Gloved laboratory staff work a bench gel analyser through a panel of 21 keys, which is wiped with 70% ethanol. Its face lies in a recess 220.6 x 238.6 mm and 0.28 mm deep, centred at (61,-108) in the panel's plane, and covers the edge of a 165 x 35 mm display pane whose 157 x 27 mm view is centred at (61,-54). Under it sit tactile switches pressed with about 4 N, with the housing lowered for 22 mm round each: number keys at (17/40.5/64,-109/-134.5/-160/-185.5), function keys at (-25,-109/-134.5/-160/-185.5) and (147,-109/-134.5), up at (105,-156), down at (105,-189) and enter at (147,-177); 400 panels a year.

Ethanol and wet gloves call for a face without gaps, so all 21 keys are embossed in one sheet of polyester, which stands the alcohol. The film is 0.28 mm thick and fills the recess, leaving no raised edge for a cloth to catch. It is thin enough to bend over the lowered area round a switch. At 220 x 238 mm it has 0.3 mm of play on each side.

The keys are formed hot and stand 0.6 mm proud, so a finger can feel them. Their flanks slope 28° from upright, which lets the film leave the tool. Number keys are 20 x 13 mm with 3.5 mm between neighbours in a row, function keys 28 x 13 mm with rounder ends, enter is 26 x 32 mm, and up and down are triangles, so the groups differ by touch. The outline and display opening are trimmed after forming. The opening is 157 x 27 mm, so the film overlaps the pane by 4 mm all round and hides its joint.

The model, in CadQuery:

```python
"""Keypad."""

import cadquery as cq

PAD_AT, PAD_SIZE, PAD_R, FOIL, EMBOSS = (61, -108), (220, 238), 2.5, 0.28, 0.6
LCD_AT = (61, -54)
LCD_SIZE = (157, 27)
LCD_R = 2
KEY_ROWS = [-109 - 25.5 * k for k in range(4)]
DIGIT_KEYS = [(17 + 23.5 * k, y) for y in KEY_ROWS for k in range(3)]
SIDE_KEYS = [(-25, y) for y in KEY_ROWS] + [(147, y) for y in KEY_ROWS[:2]]
UP_KEY, DOWN_KEY, ENTER_KEY = (105, -156), (105, -189), (147, -177)


def pad(at, size, z0, z1, r):
    return (
        cq.Workplane(origin=(at[0], at[1], z0))
        .rect(*size)
        .extrude(z1 - z0)
        .edges("|Z")
        .fillet(r)
    )


def key_relief(inset=0):
    """The embossed keys; with inset, the hollows on their underside."""
    arrow = [(inset - 14, inset / 2 - 5), (14 - inset, inset / 2 - 5), (0, 10 - inset)]
    keys = (
        cq.Workplane(origin=(0, 0, -inset))
        .polyline([(UP_KEY[0] + x, UP_KEY[1] + y) for x, y in arrow])
        .close()
        .polyline([(DOWN_KEY[0] - x, DOWN_KEY[1] - y) for x, y in arrow])
        .close()
        .extrude(EMBOSS, taper=28)
    )
    for places, width, height, r in (
        (DIGIT_KEYS, 20, 13, 2.5),
        (SIDE_KEYS, 28, 13, 5),
        ([ENTER_KEY], 26, 32, 2.5),
    ):
        outline = (
            cq.Sketch()
            .push(places)
            .rect(width - inset, height - inset)
            .reset()
            .vertices()
            .fillet(r)
        )
        keys = keys.union(
            cq.Workplane(origin=(0, 0, -inset))
            .placeSketch(outline)
            .extrude(EMBOSS, taper=28)
        )
    return keys


result = (
    pad(PAD_AT, PAD_SIZE, -FOIL, 0, PAD_R)
    .union(key_relief())
    .cut(key_relief(FOIL))
    .cut(pad(LCD_AT, LCD_SIZE, -1, 1, LCD_R))
)
```
